This plate closes the foot of a robot's lift frame in air up to 80 °C, 150 a year. From turret axis and top face it takes cheeks (M5 at x ±87, y 0, ±22) and struts (M6 at x ±25, y 80) above; below, a ball nut at (0, 80, -18), pulling down 1.45 kN (six M5 on 38 mm at 45° steps, none sideways), whose screw brings a 26 mm bearing through; a 60 mm servo at (0, -66, -7), ±1 mm for its belt; a slip ring, wired from above (three M4 on 46 mm, one rearmost); a limit flag at y -104 (M3 at x 12, 21); and cable clips at (±48, -18.5) and (±77, -60). Room: x ±94, y -110 to 126, within a circle of 240 mm on the turret axis, as the case's top ring is passed up over the plate in assembly, less a 60 mm motor at (-68, 68), plugs forward, level with the underside at the lower stop (37, 96).

The nut sits 58 mm behind the nearest cheek screws, so its pull would bend the plate with 1450 x 0.058 = 84 N m. The struts stand 25 mm either side of the nut and take that pull straight up. An arm, from x -38 to 48 and back to y 108, holds nut, struts and the face for the stop.

The plate is milled from 18 mm 6061. That is enough for the nut's threads, 12 mm deep with core holes of 14.4 mm, without breaking through. The screw's hole is 28 mm, so the 26 mm bearing passes.

A pocket from below leaves a 7 mm deck for the servo, and its slots give the belt 2 mm of adjustment. The flag's threads run into the edge of this deck, above the pocket. A 30 mm hole on the axis passes the slip ring's wiring. Behind y 10, a notch leaves room for the lift motor and the plugs in front of it; the motor's end would otherwise touch the plate at the lower stop.

CAD program (CadQuery, mm):

```python
"""Lifting plate. Carries ball nut, rotation motor and slip ring; the notch clears the lift motor and its plugs."""

import math
import cadquery as cq

SIDES = (-1, 1)


def polar(radius, angle):
    return radius * math.cos(math.radians(angle)), radius * math.sin(math.radians(angle))


def bolt_circle(diameter, count, start=0):
    return [polar(diameter / 2, start + 360 * k / count) for k in range(count)]


PITCH = {3: 0.5, 4: 0.7, 5: 0.8, 6: 1, 8: 1.25, 10: 1.5}
CLEAR = {3: 3.4, 4: 4.5, 5: 5.5, 6: 6.6, 8: 9}
COUNTERBORE = {3: 6.5, 4: 8, 5: 10, 6: 11}
UPRIGHT_X = 121
GUIDE_H = 28
CHEEK_T = 12
CHEEK_W = 64
CHEEK_X = UPRIGHT_X - GUIDE_H
CHEEK_ENDS = (-22, 0, 22)
CHEEK_SCREWS = [(i * (CHEEK_X - CHEEK_T / 2), y) for i in SIDES for y in CHEEK_ENDS]
LIFTING_T, LIFTING_FRONT, LIFTING_NOSE, LIFTING_CORNER = 18, -104, 42, -40
NUT_ARM_X, NUT_ARM_ROOT, NUT_ARM_END, NOTCH_X, NOTCH_Y = (-38, 48), 70, 108, (-78, -21), 10  # the lifting plate's arm for the ball nut, and the notch beside it
LIFTING_BACK, LIFTING_ROUND, LIFTING_BLEND, MOTOR_POCKET, MOTOR_POCKET_CORNER = 36, 8, 10, 64, 5.5
SCREW_Y = 80
STRUTS = [(i * 25, SCREW_Y) for i in SIDES]
STRUT_SINK = 10
NUT_HOLES = [polar(19, angle) for angle in (45, 90, 135, 225, 270, 315)]
DECK_T = 7
SCREW_PASSAGE = 28
FLAG_HOLES = (12, 21)
FLAG_TAP = 6
BELT_SPAN = 66
TENSION = 2
FRAME_60 = (60, 70, 5.5, 50, 3, 7.5, 14, 30, 5, 5)
LARGE_MOTOR_HOLES = bolt_circle(FRAME_60[1], 4, 45)
SLIP_RING_HOLES = bolt_circle(46, 3, 90)
PLUG_PASSAGE = 30
CLIP_TAP = 10.5
EDGE_CLIP = 26
UNDER_CLIP = (48, -18.5)


def core(d):
    return round(d - PITCH[d] + 0.01, 1)


def tap(places, d, depth):
    """Blind tapped holes, with the core hole three pitches deeper."""
    thread = places.circle(d / 2).extrude(depth)
    return thread.union(places.circle(core(d) / 2).extrude(depth + 3 * PITCH[d]))


def edge_seat(side):
    """The place of a cable clip's screw on the slanted edge, looking into the plate."""
    corner = cq.Vector(side * CHEEK_X, LIFTING_CORNER, -LIFTING_T / 2)
    along = cq.Vector(side * (LIFTING_NOSE - CHEEK_X), LIFTING_FRONT - LIFTING_CORNER, 0).normalized()
    return cq.Workplane(cq.Plane(corner + along * EDGE_CLIP, along, along.cross(cq.Vector(0, 0, side))))


x, y, t, r, (left, right) = CHEEK_X, CHEEK_W / 2, LIFTING_T, LIFTING_ROUND, NUT_ARM_X

# A closed outline; a third number rounds that corner.
nose = [(-x, LIFTING_CORNER, r), (-LIFTING_NOSE, LIFTING_FRONT, r), (LIFTING_NOSE, LIFTING_FRONT, r), (x, LIFTING_CORNER, r)]
arm = [(x, LIFTING_BACK, r), (right, NUT_ARM_ROOT, LIFTING_BLEND), (right, NUT_ARM_END, r), (left, NUT_ARM_END, r)]
notch = [(NOTCH_X[1], NOTCH_Y, LIFTING_BLEND), (NOTCH_X[0], NOTCH_Y, LIFTING_BLEND), (NOTCH_X[0], y, 2), (-x, y)]
outline = nose + arm + notch
plate = cq.Workplane("XY").polyline([p[:2] for p in outline]).close().extrude(-t)
for u, v, radius in (p for p in outline if len(p) == 3):
    plate = plate.edges("|Z").edges(cq.selectors.NearestToPointSelector((u, v, -t / 2))).fillet(radius)

motor_pocket = (
    cq.Workplane("XY", origin=(0, -BELT_SPAN, -DECK_T))
    .rect(MOTOR_POCKET, MOTOR_POCKET + TENSION)
    .extrude(-t)
    .edges("|Z")
    .fillet(MOTOR_POCKET_CORNER)
)

# Spigot and screws of the belt motor slide along y to tension the belt.
spigot = FRAME_60[3] + 0.2
plate = (
    plate.cut(motor_pocket)
    .pushPoints([(0, -BELT_SPAN)])
    .slot2D(TENSION + spigot, spigot, 90)
    .cutBlind(-DECK_T)
    .pushPoints([(u, v - BELT_SPAN) for u, v in LARGE_MOTOR_HOLES])
    .slot2D(TENSION + CLEAR[5], CLEAR[5], 90)
    .cutBlind(-DECK_T)
)

plate = (
    plate.pushPoints([(0, 0)])
    .hole(PLUG_PASSAGE)
    .pushPoints([(0, SCREW_Y)])
    .hole(SCREW_PASSAGE)
    .pushPoints(CHEEK_SCREWS)
    .hole(CLEAR[5])
    .pushPoints(STRUTS)
    .hole(CLEAR[6])
)

below = cq.Workplane("XY", origin=(0, 0, -t))
front = cq.Workplane("ZX", origin=(0, LIFTING_FRONT, -DECK_T / 2))
plate = (
    plate.cut(tap(below.pushPoints([(u, v + SCREW_Y) for u, v in NUT_HOLES]), 5, 12))
    .cut(tap(below.pushPoints(SLIP_RING_HOLES), 4, 11))
    .cut(below.pushPoints(STRUTS).circle(COUNTERBORE[6] / 2).extrude(STRUT_SINK))
    .cut(tap(front.pushPoints([(0, hole) for hole in FLAG_HOLES]), 3, FLAG_TAP))
    .cut(tap(below.pushPoints([(side * UNDER_CLIP[0], UNDER_CLIP[1]) for side in SIDES]), 4, CLIP_TAP))
)
for side in SIDES:
    plate = plate.cut(tap(edge_seat(side), 4, CLIP_TAP))

result = plate
```
